- Outer segment of a prosthetic finger, between its middle joint and a rubber fingertip.
- Datum: the middle joint's pin; x toward the tip, z out of the finger's back; mm.
- The joint pin is Ø3 and held in the neighbouring segment, whose ears stand 10.6 apart. This part turns on it through about 100°, in two bushes Ø4.5 × 3.
- A coupling link, 2 thick, comes from behind and pulls on a Ø2.5 pin at x3.5, z−5.4. The pin must stay put in this part while the link turns on it.
- The fingertip is bonded on. Its axis starts at x36 and bends 20° toward the palm; it is 12.6 wide, 11.7 high and ends 22.5 ahead of the bend.
- Load: 60 N on the fingertip, 16.5 ahead of the bend, from the palm side. The link then pulls with up to 800 N.
- Sweat, splashes and knocks.
- 2,000 a year.

The segment is a shaped lever: 60 N at the tip gives about 3 N m at the joint. PA6-GF30 is stiff enough for that, light, and mouldable with all its curves.

The root is 10.3 mm wide, which leaves 0.15 mm a side between the ears. A slot of 4.3 mm takes the link and leaves 3 mm on each side, the length of a bush. At the link's pin those two walls see 800 / (2 × 3 × 2.5) = 53 MPa. A round boss keeps full material about the pin.

One slide, drawn out toward the joint, forms the slot and runs on to the bend, narrowing with draft. It lightens the segment, but the sides stay about 5 mm thick in places, so sink needs watching.

At the front a tang 4 mm wide and bent 20° reaches 12.5 mm into the rubber and backs it when the tip is pressed. The pin holes are reamed in line after moulding, 0.03 mm under the knurled bushes and pin.

The part in build123d (millimetres):

```python
"""Long distal."""

import math
from bisect import bisect
from collections import namedtuple
from itertools import accumulate
from build123d import *

DISTAL = {"Short": 24, "Medium": 32, "Long": 36}  # middle pin to the fixed bend
TIP_BEND = 20  # fixed, in the distal segment
DISTAL_EYE = (3.5, -5.4)  # the coupling link's pin
DISTAL_PIN = 2.5
KNURLED = 0.03
BUSH_OD, BUSH_L = 4.5, 3  # knurled bronze
SIDE_PLAY = 0.15
DRAFT, LEAD_IN = 0.7, 0.3
MIDDLE_FORK, DISTAL_BOSS_R = 10.6, 3
DISTAL_ROOT = MIDDLE_FORK - 2 * SIDE_PLAY
DISTAL_FORK = DISTAL_ROOT - 2 * BUSH_L
TIP_SEAT = 1.5
TANG_W, TANG_H, TANG_L = 4, 6.5, 14  # carries the rubber tip


def distal_rows(length):
    return [(-4.4, -0.9, 0.8, 6.4, 4), (-3.8, -2.4, 2.2, 6.5, 4), (-2.5, -4, 3.7, 6.6, 3.8), (-0.5, -6.3, 5.1, 6.6, 3.4), (1, -7.8, 5.9, 6.6, 3.2), (3.5, -8.6, 6.4, 6.7, 3),
            (6, -7.8, 6.7, 6.7, 2.8), (9, -6.5, 6.8, 6.8, 2.5), (length / 2 + 3, -6.2, 6.8, 6.6, 2.4), (length - 3, -6.4, 7.2, 6.8, 2.4), (length + 1, -6.8, 6.5, 6.7, 2.4),
            (length + 3, -6.6, 5.1, 6.3, 2.4), (length + 4.5, -6, 3.4, 5.6, 2.4)]


def section(x, y0, y1, z0, z1, n, mid, slope, side, by_ends=False):
    """The outline across X at x: y0 to y1 wide at height mid, z0 to z1 high. n: 2 an ellipse, 3 full, 6 nearly square; (above, below) if they differ, or by_ends (at y1, at y0). Both halves lean in from mid by slope, the draft."""
    y, half, edges, pair = (y0 + y1) / 2, (y1 - y0) / 2, [], n if isinstance(n, tuple) else (n, n)
    for high, fullness in zip((z1 - mid, z0 - mid), pair):
        if abs(high) < 1e-6:
            edges.append(Edge.make_line((x, y1, mid), (x, y0, mid)))
            continue
        lean = min(slope * abs(high), 0.6 * half)
        turns = [k * math.pi / 400 for k in range(401)]
        powers = [2 / (pair[math.cos(t) < 0] if by_ends else fullness) for t in turns]
        rise = [abs(math.sin(t)) ** powers[k] if 0 < k < 400 else 0 for k, t in enumerate(turns)]
        fine = [Vector(x, y + (half - lean * r) * math.copysign(abs(math.cos(t)) ** power, math.cos(t)), mid + high * r) for t, r, power in zip(turns, rise, powers)]
        run = [0, *accumulate((b - a).length for a, b in zip(fine, fine[1:]))]
        spots = [(bisect(run, s := run[-1] * k / 12) - 1, s) for k in range(1, 12)]
        points = [fine[0], *(fine[i] + (fine[i + 1] - fine[i]) * ((s - run[i]) / (run[i + 1] - run[i])) for i, s in spots), fine[-1]]
        ways = [Vector(0, -lean, way * high).normalized() * (run[-1] / 12) for way in (1, -1)]
        edges.append(Edge.make_spline(points, ways, parameters=list(range(13)), scale=False))
    return Wire([edges[side < 0], Edge.make_line((x, y0, mid), (x, y1, mid))] if side else edges)


def rounded(s, depth, how):
    """Rows that close the end s over depth: a "dome", a barrel about "y" or "z" (which narrows at its tip, for draft), or "flat" with an edge of that radius."""
    x, y0, y1, z0, z1, n, mid = s
    y, out = (y0 + y1) / 2, []
    for f in (0.12, 0.2, 0.3, 0.4, 0.5, 0.6, 0.7, 0.8, 0.87, 0.93, 0.97, 0.99, 1):
        fy, fz = {"dome": (f, f), "y": (1, f), "z": (f, 1 - (1 - f) ** 4 * 1.3), "flat": (1, 1)}[how]
        edge = abs(depth) * (1 - f) * (how == "flat")
        out.append((x + depth * (1 - math.sqrt(1 - f * f)), y + (y0 - y) * fy + edge, y + (y1 - y) * fy - edge, mid + (z0 - mid) * fz + edge, mid + (z1 - mid) * fz - edge, n, mid))
    return out


def even(rows):
    """Rows at even steps, on curves that pass through the given ones and never overshoot them: a loft through uneven sections bulges."""
    flat = [(*r[:5], *(r[5] if isinstance(r[5], tuple) else (r[5], r[5])), r[6]) for r in rows]
    steps = [math.hypot(b[0] - a[0], max(abs(v - u) for u, v in zip(a[1:5], b[1:5]))) for a, b in zip(flat, flat[1:])]
    rates = [[(v - u) / h for u, v in zip(a, b)] for a, b, h in zip(flat, flat[1:], steps)]
    slopes = [rates[0], *([2 * p * q / (p + q) if p * q > 0 else 0 for p, q in zip(a, b)] for a, b in zip(rates, rates[1:])), rates[-1]]
    out, count = [], 26
    for i in range(count):
        s, k = i * sum(steps) / (count - 1), 0
        while k < len(steps) - 1 and s > steps[k]:
            s, k = s - steps[k], k + 1
        t, h = s / steps[k], steps[k]
        r = [(1 + 2 * t) * (1 - t) ** 2 * a + t * (1 - t) ** 2 * h * p + t * t * (3 - 2 * t) * b + t * t * (t - 1) * h * q for a, b, p, q in zip(flat[k], flat[k + 1], slopes[k], slopes[k + 1])]
        out.append((*r[:5], (r[5], r[6]), r[7]))
    return out


def laid(rows, wall, start, end, past):
    rows = [(*r[:5], r[5] if len(r) > 5 else 2.5, r[6] if len(r) > 6 else (r[3] + r[4]) / 2) for r in rows]
    if wall:
        slope = lambda k, i: (rows[min(k + 1, len(rows) - 1)][i] - rows[max(k - 1, 0)][i]) / (rows[min(k + 1, len(rows) - 1)][0] - rows[max(k - 1, 0)][0])
        rows = [(r[0], *(r[i] + wall * math.hypot(1, slope(k, i)) * (1 if i % 2 else -1) for i in range(1, 5)), *r[5:]) for k, r in enumerate(rows)]
    for way, how in ((1, start), (-1, end)):
        first, rest = (rows[0], rows[1:]) if way > 0 else (rows[-1], rows[-2::-1])
        first = (first[0] + way * (wall if how else -past * bool(wall)), *first[1:])
        rows = ((rounded(first, way * max(how[0] - wall, 1), how[1]) if how else [first]) + rest)[::way]
    return even(rows)


def body(rows, wall=0.0, start=None, end=None, side=0, past=1.0, draft=1.5, at=Plane.XY, by_ends=False):
    """A smooth solid along X through rows (x, y0, y1, z0, z1, n, mid); n and mid may be left off; mid = z0 (a flat bottom) is for solid bodies with square or dome ends only.
    start, end: (depth, "dome", "y", "z" or "flat") closes that end inside the first or last x, round or with an edge radius, and the next row lies further in than depth; None cuts it square and leaves it open.
    With wall: the room inside, which runs past an open end. side: 1 or -1 gives only what lies above or below mid; a room then reaches 1 past it, so that a half shell is the one less the other. at: where X, Y and Z lie."""
    rows = [(*r[:6], r[6] - side * bool(wall)) for r in laid(rows, wall, start, end, past)]
    near = [(rows[max(k - 1, 0)], rows[min(k + 1, len(rows) - 1)]) for k in range(len(rows))]
    steep = [min(math.hypot(1, max(abs(b[1] - a[1]), abs(b[2] - a[2])) / (b[0] - a[0])), 4) for a, b in near]
    return Solid.make_loft([at * section(*r, math.tan(math.radians(draft)) * s, side, by_ends) for r, s in zip(rows, steep)])


def phalanx(rows):
    """A finger segment's skin, drafted from the finger's middle plane."""
    return body([(x, low, high, -half, half, n, 0) for x, low, high, half, n in rows], at=Plane.XZ, by_ends=True)


def polar(r, angle):
    return r * math.cos(math.radians(angle)), r * math.sin(math.radians(angle))


def hinge(point, angle=0):
    return Pos(point[0], 0, point[1]) * Rot(0, angle, 0)


Bore = namedtuple("Bore", "at along d depth tap tap_depth sink reamed", defaults=(0, 0, 0, False))
UP = (Align.CENTER, Align.CENTER, Align.MIN)
POINT = math.tan(math.radians(31))  # height of a drill's point over its radius


def reamed(at, along, d, depth, lead_in=LEAD_IN):
    return Bore(at, along, d, depth, sink=lead_in and round(d + 2 * lead_in, 1), reamed=True)


def cross_bore(point, d, width, lead_in=0):
    """A reamed hole right through a piece of that width."""
    return reamed((point[0], width / 2, point[1]), (0, -1, 0), d, width + 1, lead_in)


def drill(holes):
    for hole in holes:
        with Locations(Plane(hole.at, z_dir=hole.along)):
            Cylinder(hole.d / 2, hole.depth, align=UP, mode=Mode.SUBTRACT)
            with Locations((0, 0, hole.depth)):
                Cone(hole.d / 2, 0, hole.d / 2 * POINT, align=UP, mode=Mode.SUBTRACT)
            if hole.tap:
                Cylinder(hole.tap / 2, hole.tap_depth, align=UP, mode=Mode.SUBTRACT)
            if hole.sink:
                Cone(hole.sink / 2, 0, hole.sink / 2, align=UP, mode=Mode.SUBTRACT)


def wrapped(*discs):
    """The outline that a band makes round (x, y, radius) discs, given anticlockwise."""
    touch = []
    for (x0, y0, r0), (x1, y1, r1) in zip(discs, discs[1:] + discs[:1]):
        angle = math.atan2(y1 - y0, x1 - x0) - math.acos((r0 - r1) / math.hypot(x1 - x0, y1 - y0))
        touch += [(x + r * math.cos(angle), y + r * math.sin(angle)) for x, y, r in ((x0, y0, r0), (x1, y1, r1))]
    with BuildSketch() as outline:
        Polygon(*dict.fromkeys((round(x, 6), round(y, 6)) for x, y in touch), align=None)
        for x, y, r in discs:
            if r:
                with Locations((x, y)):
                    Circle(r)
    return outline.sketch


def wedge(side_view, width, at_x, widens):
    """A core for a slide: the (x, z) side view, width wide at at_x, and drafted to widen toward -X or +X."""
    reach = 70
    with BuildPart() as core:
        with BuildSketch(Plane.XZ):
            Polygon(*side_view, align=None)
        extrude(amount=width, both=True)
        with BuildSketch():
            Polygon(*[(at_x + x * reach, y * (width / 2 + widens * x * polar(reach, DRAFT)[1])) for x, y in ((-1, -1), (1, -1), (1, 1), (-1, 1))], align=None)
        extrude(amount=reach, both=True, mode=Mode.INTERSECT)
    return core.part


def tang(play=0):
    with BuildPart() as blade:
        with BuildSketch(Plane.XZ):
            add(wrapped((-1, -TANG_H / 2 - 0.5 - play, 0), (TANG_L - 2.5, -0.5, 2.5 + play), (-1, TANG_H / 2 - 0.5 + play, 0)))
        extrude(amount=TANG_W / 2 + play, both=True)
    return blade.part


def distal_core(length):
    return wedge([(-30, -12), (8, -12), (9, -3.8), (length - 1.8, -3.3), (length + 0.6, 3.4), (1, 4.3), (0.4, 10), (-30, 10)], DISTAL_FORK, 0, -1)


def distal_skin(length):
    bend = hinge((length, 0), TIP_BEND)
    with BuildPart() as skin:
        add(phalanx(distal_rows(length)))
        with BuildSketch(Plane(bend)):
            Polygon((TIP_SEAT, 0), (TIP_SEAT - polar(10, DRAFT)[1], -10), (12, -10), (12, 10), (TIP_SEAT - polar(10, DRAFT)[1], 10), align=None)
        extrude(amount=12, both=True, mode=Mode.SUBTRACT)
        add(bend * tang())
        for side in (1, -1):  # a full wall round the link's pin, and flats for the proximal segment's ears
            with Locations(Plane((DISTAL_EYE[0], 0, DISTAL_EYE[1]), z_dir=(0, side, 0))):
                Cone(DISTAL_BOSS_R, DISTAL_BOSS_R - polar(DISTAL_ROOT / 2, DRAFT)[1], DISTAL_ROOT / 2, align=UP)
            with BuildSketch(Plane.XZ.offset(side * DISTAL_ROOT / 2)):
                add(wrapped((-9, -12, 0), (10, -12, 0), (0.6, 1.5, 5.4), (-9, 7, 0)))
            extrude(amount=side * 3, mode=Mode.SUBTRACT)
    return skin.part


DISTAL_HOLES = [cross_bore((0, 0), BUSH_OD - KNURLED, DISTAL_ROOT, LEAD_IN), cross_bore(DISTAL_EYE, DISTAL_PIN - KNURLED, DISTAL_ROOT)]
length = DISTAL["Long"]

with BuildPart() as segment:
    add(distal_skin(length))
    add(distal_core(length), mode=Mode.SUBTRACT)
    drill(DISTAL_HOLES)

result = segment.part
```
